- The core of an auger that lifts cold asphalt at 45 degrees.
- Datum: the pipe's lower end. The shaft stubs' shoulders meet it at 0 and 2,380 mm. Stubs and flights are made to suit the pipe.
- Flights: 148 mm outside, pitch 75, 6 thick, from 8 to 2,183 mm. They turn in a tube of 158 mm bore and must not touch it.
- Bearings stand about 2,545 mm apart; the whole screw weighs about 40 kg.
- Torque enters at the upper end: 460 N m in a jam. The upper stub also holds the screw against 5 kN of thrust down the slope. The lower stub only guides.
- The stubs must come off for repair.
- One a year.

Two things size the pipe: sag and a jam. With 48 mm outside and a 5 mm wall, the 40 kg screw sags about 1.8 mm at 45 degrees, against a gap of 5 mm. A jam of 460 N m twists it with 35 MPa away from the holes.

Removable stubs mean cross bolts. At the drive end there are two M10, 28 and 58 mm from the end, where no flight runs. At each wall a bolt then presses with 460 / (4 x 0.0215) = 5.3 kN from the torque and 1.3 kN from the thrust. Together that is 5.5 kN on 50 mm², or 110 MPa, which mild steel bears. At the tail one bolt is enough. It sits 45 mm from the end, where the flight passes below its head and above its nut, so that both find room.

The pipe is sawn from stock and cross-drilled 10.2 mm. The flights are welded on, and it is oiled rather than painted.

The model, in build123d:

```python
"""Screw pipe."""

from functools import cache
from build123d import *

Y = Vector(0, 1, 0)
Z = Vector(0, 0, 1)
LOW = (Align.CENTER, Align.CENTER, Align.MIN)


def round_tube(d, wall):
    return {"type": "tube", "d": d, "wall": wall}


PIPE, PIPE_S0, PIPE_S1 = round_tube(48, 5), -1195, 1185
CROSS_BOLT_ATS = (58, 28)
TAIL_BOLT_AT = 45
CROSS_HOLE = 10.2


def facing(origin, z=Z, x=None):
    """A place whose z looks along z."""
    return Plane(Vector(origin), x_dir=x, z_dir=z).location


def holes(d, points, way=Z, depth=None):
    """Holes from the points along way, or right through both ways."""
    with Locations(*[facing(p, way) for p in points]):
        Cylinder(d / 2, depth or 300, align=LOW if depth else Align.CENTER, mode=Mode.SUBTRACT)


def section_of(section):
    """The outline of a stock section."""
    kind, wall, w, h = section["type"], section.get("wall"), section.get("w"), section.get("h")
    with BuildSketch() as outline:
        if kind == "box":
            RectangleRounded(w, h, section["r"])
            RectangleRounded(w - 2 * wall, h - 2 * wall, section["r"] - wall, mode=Mode.SUBTRACT)
        elif kind == "tube":
            Circle(section["d"] / 2)
            Circle(section["d"] / 2 - wall, mode=Mode.SUBTRACT)
        elif kind == "rect":
            Rectangle(w, h)
        elif kind == "channel":
            Rectangle(w, h, align=(Align.CENTER, Align.MIN))
            with Locations((0, wall)):
                Rectangle(w - 2 * wall, h, align=(Align.CENTER, Align.MIN), mode=Mode.SUBTRACT)
        elif kind == "angle":
            Polygon((0, 0), (w, 0), (w, wall), (wall, wall), (wall, h), (0, h), align=None)
        else:
            Polygon(*section["outline"], align=None)
            Polygon(*section["holes"][0], align=None, mode=Mode.SUBTRACT)
    return outline.sketch


def plate(outline, t, mode=Mode.ADD):
    extrude(outline, amount=t, dir=Z, mode=mode)


CROSS_BOLT_SS = [PIPE_S1 - at for at in CROSS_BOLT_ATS] + [PIPE_S0 + TAIL_BOLT_AT]  # two where the torque comes in, one at the tail between two flanks


@cache
def make_screw_pipe():
    with BuildPart() as pipe:
        plate(section_of(PIPE), PIPE_S1 - PIPE_S0)
        holes(CROSS_HOLE, [(0, 0, s - PIPE_S0) for s in CROSS_BOLT_SS], Y)
    return pipe.part


result = make_screw_pipe()
```
